Inside a centrifuge's lid, one member must stop fragments of a burst rotor and carry every lid fitting. Its underside lies at z 330 above the bench; x runs forward and y sideways from the spindle axis. M6 screws hold two hinge arms (x -268 and -251, y ±170), a gas spring lug (x -202 and -168, y -239) and two latch strikes (x 267.5 and 281.5, y ±220). Six M5-size screws pass on a 260 mm radius, every 60 degrees from the front, and a 40 mm sight tube passes on the axis. A steel ring of 236 mm mean radius is welded beneath. The outer cover's inner faces stand at x -296 and y ±279; outside y ±238 its roof falls to z 332.2 at x 289. A carrier may fly off with 4 kJ, mainly sideways. The gas spring allows 14 kg, and 2,000 are needed yearly.

Fragments call for a ductile member, and the ring underneath calls for a weldable one: mild steel S235. The 14 kg limit picks the gauge. At 4.76 mm the plate weighs 0.316 m² x 4.76 mm x 7,850 kg/m³ = 12 kg; the next stock gauge, 6.35 mm, would weigh nearly 16. Whether it holds a real burst has to be tested.

It is a flat laser-cut blank, 583 x 548 mm, with no bends. The front corners are cut off from x 245 to 289. A square corner would reach z 334.8 where the cover's roof is at 332.2, so the two would collide.

The fittings bolt through 6.6 mm holes and the cover's screws through 5.5 mm ones, which leaves room to align the lid. The sight tube gets a 41 mm hole, small enough to leave little unguarded. Powder coat follows the welding.

The model, in build123d:

```python
"""Lid plate."""

from math import cos, radians, sin, tan
from build123d import *

Z = Vector(0, 0, 1)
CUT = Mode.SUBTRACT
CLEAR = {3: 3.4, 4: 4.5, 5: 5.5, 6: 6.6, 8: 9}  # ISO 273 medium
HEAVY = 4.76
SLAB = 12.7
WALL = 3


def polar(r, angle, *z):
    return (r * cos(radians(angle)), r * sin(radians(angle)), *z)


SIGHT_D = 40
LID_PLATE = 330
PLATE_TOP = LID_PLATE + HEAVY
LID_SCREWS = [polar(260, 60 * i, LID_PLATE - WALL) for i in range(6)]
HINGE_Y = 170
SIDE_PLAY = 0.3
LEAF_XS = (-268, -251)
STRUT_X = -185
STRUT_Y = -252
LUG_HOLES = (-17, 17)
LUG_Y = STRUT_Y + SLAB + SIDE_PLAY
STRIKE_YS = (-220, 220)
STRIKE_X = 274.5
STRIKE_HOLES = (-7, 7)


def at(point, way=Z):
    return Location(Plane(point, z_dir=way))


def rods(d, length, starts, way=Z, mode=Mode.ADD):
    with Locations(*[at(p, way) for p in starts]):
        Cylinder(d / 2, length, align=(Align.CENTER, Align.CENTER, Align.MIN), mode=mode)


def holes(d, depth, starts, way=Z):
    rods(d, depth, starts, way, CUT)


def outline(*corners):
    """A face through corners (x, y) or (x, y, radius)."""
    points, spans = [Vector(c[:2]) for c in corners], []
    for i, (p, c) in enumerate(zip(points, corners)):
        a, b = ((points[k % len(points)] - p).normalized() for k in (i - 1, i + 1))
        r, half = sum(c[2:]), radians(a.get_angle(b)) / 2
        spans.append((p + a * r / tan(half), p + (a + b).normalized() * r * (1 / sin(half) - 1), p + b * r / tan(half)) if r else (p,))
    edges = [Edge.make_three_point_arc(*s) for s in spans if len(s) == 3]
    edges += [Edge.make_line(s[-1], t[0]) for s, t in zip(spans, spans[1:] + spans[:1])]
    face = Face(Wire(edges))
    return face if face.normal_at().Z > 0 else -face


def prism(face, plane, start, end, mode=Mode.ADD, taper=0):
    """Extrudes a face between two levels over a plane. On SIDE the face is in (x, z) and the levels are y."""
    way = -plane.z_dir if plane is SIDE else plane.z_dir
    faces = (Pos(way * start) * (plane * face)).faces()
    way *= 1 if end > start else -1
    extrude([f if f.normal_at().dot(way) > 0 else -f for f in faces], abs(end - start), way, taper=taper, mode=mode)


SIDE = Plane.XZ
PLAN = Plane.XY
STRIKE_SCREWS = [(STRIKE_X + a, y, PLATE_TOP) for y in STRIKE_YS for a in STRIKE_HOLES]
PLATE_SCREWS = ([(x, s * HINGE_Y, PLATE_TOP) for s in (-1, 1) for x in LEAF_XS]
                + [(STRUT_X + a, LUG_Y, PLATE_TOP) for a in LUG_HOLES])

side = [(-294, 274, 5), (245, 274, 5), (289, 225, 5)]
with BuildPart() as plate:
    prism(outline(*side, *[(x, -y, r) for x, y, r in reversed(side)]), PLAN, LID_PLATE, PLATE_TOP)
    holes(CLEAR[5], 10, LID_SCREWS)
    holes(CLEAR[6], HEAVY, PLATE_SCREWS + STRIKE_SCREWS, -Z)
    holes(SIGHT_D + 1, HEAVY, [(0, 0, LID_PLATE)])

result = plate.part
```
